Each slot of a wound motor stator holds one side of two coils that belong to different phases of a 220 V supply, and this piece has to close the slot's 3 mm mouth and keep the two coils apart. It is pushed in lengthwise after winding, into a stack that is 96 mm long over its end plates; measured from the motor's axis, the slot's lining starts at 39.95 mm, where there is 8.9 mm of width, the coils start at 41 mm with a free lane 2.6 mm wide between them, and the lining's back is at 53.3 mm. The winding reaches about 115 °C, and 240,000 pieces are needed a year.

One T-shaped profile does both jobs, so each slot takes one push and no folded sheet. It is extruded in PPS-GF40, which at 115 °C still has about half its stiffness, enough for a piece that carries hardly any load, and sawn to length.

- **Foot:** 8.2 mm wide and 0.8 mm thick. It fits under the coils and laps each lip of the 3 mm mouth by 2.6 mm, so no wire can see the iron there.
- **Web:** 0.8 mm thick, in the middle of the 2.6 mm lane. It ends 52.8 mm from the axis, just short of the lining's back, so the coils are parted over their whole depth.
- **Length:** 100 mm along the foot, which is 2 mm past the end plates at each end.
- **Leading end:** cut at a slant of 20°, which takes up to 4.7 mm off the web. At the back of the slot, the last 2.7 mm of that end plate so has only the lane between the coils. The foot enters first and is guided by the lining before the web meets the coils.
- **Edges:** rounded to 0.35 mm along the profile, so they don't scrape the enamel. The saw leaves both ends sharp and burred, and the leading one slides 0.2 mm under the coils, so both are brushed with abrasive bristles after sawing. That takes off the burrs and blunts the edges, and the dust is blown off before the piece is pushed in.

The model, in CadQuery:

```python
"""Slot wedge. Laps both lips of the liner, and parts the two phases that share the slot. Its leading end is cut on a slant."""

from math import radians, tan
import cadquery as cq

SHOE_BACK = 39.4
YOKE_AT = 52
LINER_T = 0.5
SLOT_PLAY = 0.05
WEDGE_T, WEDGE_W, WEDGE_L, WEDGE_SLANT, WEDGE_TIP = 0.8, 8.2, 100, 20, YOKE_AT + 0.8


def lean(depth, angle):
    return depth * tan(radians(angle))


WEDGE_BASE = SHOE_BACK + LINER_T + 2 * SLOT_PLAY


def wedge_corners():
    """From the middle of its underside."""
    half, tip = WEDGE_T / 2, WEDGE_TIP - WEDGE_BASE
    left = [(0, WEDGE_W / 2), (WEDGE_T, WEDGE_W / 2), (WEDGE_T, half), (tip, half)]
    return [*left, *((x, -y) for x, y in left[::-1])]


wedge = (
    cq.Workplane("XY")
    .polyline(wedge_corners())
    .close()
    .extrude(WEDGE_L / 2, both=True)
    .edges("|Z")
    .fillet(0.35)
)

# Both sawn ends are brushed free of burrs; their blunted edges are too small to draw
near, far = -1, WEDGE_TIP - WEDGE_BASE + 1
low = -WEDGE_L / 2 + lean(near, WEDGE_SLANT)
high = -WEDGE_L / 2 + lean(far, WEDGE_SLANT)
slant = (
    cq.Workplane("XZ")
    .polyline([(near, low), (far, low), (far, high)])
    .close()
    .extrude(WEDGE_W, both=True)
)
wedge = wedge.cut(slant)

result = wedge
```
